- Holds the valve seat in the nose of an airless spray gun, and gives the spray tip a face to seal on.
- Datum: front end of the gun's boss, z rearward.
- Boss: M12x1 female from z 0.75 to 8.3; in front of it a recess 14.2 mm across and 0.75 mm deep with a 12 × 1 O-ring.
- Seat insert, bought carbide: 6 mm h11, 3 mm long, 1.5 mm bore; its rear face must lie at z 5.5.
- Tip gasket, 15 mm across with a 2 mm hole, bears at z −2.5.
- Tip nut surrounds the head: 16.35 mm inside at z −2.5, opening to 17 mm within 0.6 mm.
- Paint enters the chamber from z 9.8 on; stay in front of that.
- Loads: 120 bar over the O-ring, 1.9 kN outward; needle 80 N on the insert; 10 N m tightening.
- Paint, solvents, 80 °C. Worn seats are changed from the front. 1,000 yearly.

The piece is turned from 15 mm hexagon bar in stainless 303, so a socket fits its head without a further cut. The head is 2.5 mm thick. Its corners are turned to 16.4 mm with a 0.85 mm chamfer; unchamfered, they would touch the nut's cone.

The head lands on the boss, metal to metal, so the recess depth alone sets the O-ring's squeeze. Behind a 1.5 mm thread relief, 4.6 mm of thread engages. Tightening clamps the head with about 10 / (0.2 × 0.012) = 4.2 kN, so the paint's 1.9 kN doesn't lift it.

The insert sits in a 6.1 mm H9 bore on a floor 5 mm from the front, which puts its rear face at z 5.5. Paint and needle both push it onto that floor, with at most 351 + 80 = 431 N, or 22 MPa. Silver braze fills the gap of 0.05 to 0.11 mm a side and seals it. A 2 mm hole leads on to the tip.

The model, in FreeCAD:

```python
"""Seat screw. Here z 0 is the head's front, 2.5 mm in front of the boss; z runs rearward."""

import math

import FreeCAD as App
import Part
from FreeCAD import Vector

BREAK = 0.3
BRAZE_GAP = 0.05  # the least gap a side round the carbide insert
BOSS_LEAD = 0.7
OUTLET = 2
INSERT_D = 6
SEAT_D = 12
SEAT_L = 9.3
SEAT_AF, SEAT_HEAD_D, SEAT_HEAD, SEAT_EDGE = 15, 16.4, 2.5, 0.85  # the chamfer clears the nut's cone
SEAT_NECK, SEAT_RELIEF, SEAT_FLOOR = 10.6, 1.5, 5
INSERT_BORE = INSERT_D + 2 * BRAZE_GAP


def section(*points):
    """Half a section through the Z axis, from (diameter, z) points."""
    outline = [Vector(0, d / 2, z) for d, z in points]
    return Part.Face(Part.makePolygon(outline + outline[:1]))


def hexagon(flats):
    radius = flats / math.cos(math.pi / 6) / 2
    corners = [
        Vector(radius * math.cos(i * math.pi / 3), radius * math.sin(i * math.pi / 3), 0)
        for i in range(6)
    ]
    return Part.Face(Part.makePolygon(corners + corners[:1]))


relief = SEAT_HEAD + SEAT_RELIEF
seat = (
    section(
        (OUTLET, 0),
        (SEAT_HEAD_D - 2 * SEAT_EDGE, 0),
        (SEAT_HEAD_D, SEAT_EDGE),
        (SEAT_HEAD_D, SEAT_HEAD),
        (SEAT_NECK, SEAT_HEAD),
        (SEAT_NECK, relief),
        (SEAT_D, relief),
        (SEAT_D, SEAT_L - BOSS_LEAD),
        (SEAT_D - 2 * BOSS_LEAD, SEAT_L),
        (INSERT_BORE + 2 * BREAK, SEAT_L),
        (INSERT_BORE, SEAT_L - BREAK),
        (INSERT_BORE, SEAT_FLOOR),
        (OUTLET, SEAT_FLOOR),
    )
    .revolve(Vector(0, 0, 0), Vector(0, 0, 1), 360)
    .common(hexagon(SEAT_AF).extrude(Vector(0, 0, SEAT_L)))
)

result = seat
Part.show(result)
```
